Each end of travel on a linear axis has a light sensor, and each sensor needs a holder: 1,000 a year.

The holder fixes to the axis's flat vertical side, where a level slot holds two M3 square nuts that slide along it. Take the slot's middle line and the side face as zero. The sensor's own two holes, for M3 screws, are 19 apart and must lie 16 below the line. A vane on the carriage passes 10.7 out from the side, and it must run in the middle of the sensor's fork, which is 6.7 from the sensor's mounting face. The sensor's body is 6.4 wide between its holes and reaches 2.5 above the slot's line.

The sensor weighs 10 g, but people will knock it. A fitter must be able to shift the holder along the slot and change the sensor without taking the holder off.

The fork's middle must be 10.7 out and the sensor supplies 6.7 of that, so the holder is a flat plate exactly 4 mm thick. No bend is needed. The outline is laser-cut from 6061-T6, 30 × 27 mm with 2 mm corners, and the holes are drilled in a jig.

The upper pair are 3.4 mm clearance holes for the screws into the slot's nuts. I put them 19 apart, like the sensor's. Their heads then stand either side of the 6.4 mm body, where a key still reaches them with the sensor on. Loosening them lets the whole unit slide along.

The lower pair, 16 below, are tapped M3 right through. The sensor's screws therefore end in the plate, and it comes off from the front while the plate keeps its place. Four millimetres gives an M3 screw enough thread for a 10 g sensor. The holes' centres lie 5.5 mm from the nearest edges.

CAD program (FreeCAD, mm):

```python
"""Limit bracket. Hangs from the sensor slot and carries a limit sensor under it."""

import FreeCAD as App
import Part
from FreeCAD import Vector

PY = Vector(0, 1, 0)
SIDES = (-1, 1)
CLEAR = {3: 3.4, 4: 4.5, 5: 5.5}
SENSOR_HOLES = 19
LIMIT_DROP = 16
LIMIT_T = 4
LIMIT_W = 30
LIMIT_MARGIN = 5.5


def bore(d, depth, point):
    """A plain hole into the face."""
    return Part.makeCylinder(d / 2, depth, point, -PY)


bracket = Part.makeBox(
    LIMIT_W, LIMIT_T, LIMIT_DROP + 2 * LIMIT_MARGIN,
    Vector(-LIMIT_W / 2, 0, -LIMIT_DROP - LIMIT_MARGIN),
)
corners = [e for e in bracket.Edges if abs(e.CenterOfMass.y - LIMIT_T / 2) < 1e-6]
bracket = bracket.makeFillet(2, corners)

holes = [bore(CLEAR[3], LIMIT_T, Vector(s * SENSOR_HOLES / 2, LIMIT_T, 0)) for s in SIDES]
holes += [bore(3, LIMIT_T, Vector(s * SENSOR_HOLES / 2, LIMIT_T, -LIMIT_DROP)) for s in SIDES]

result = bracket.cut(holes)
Part.show(result)
```
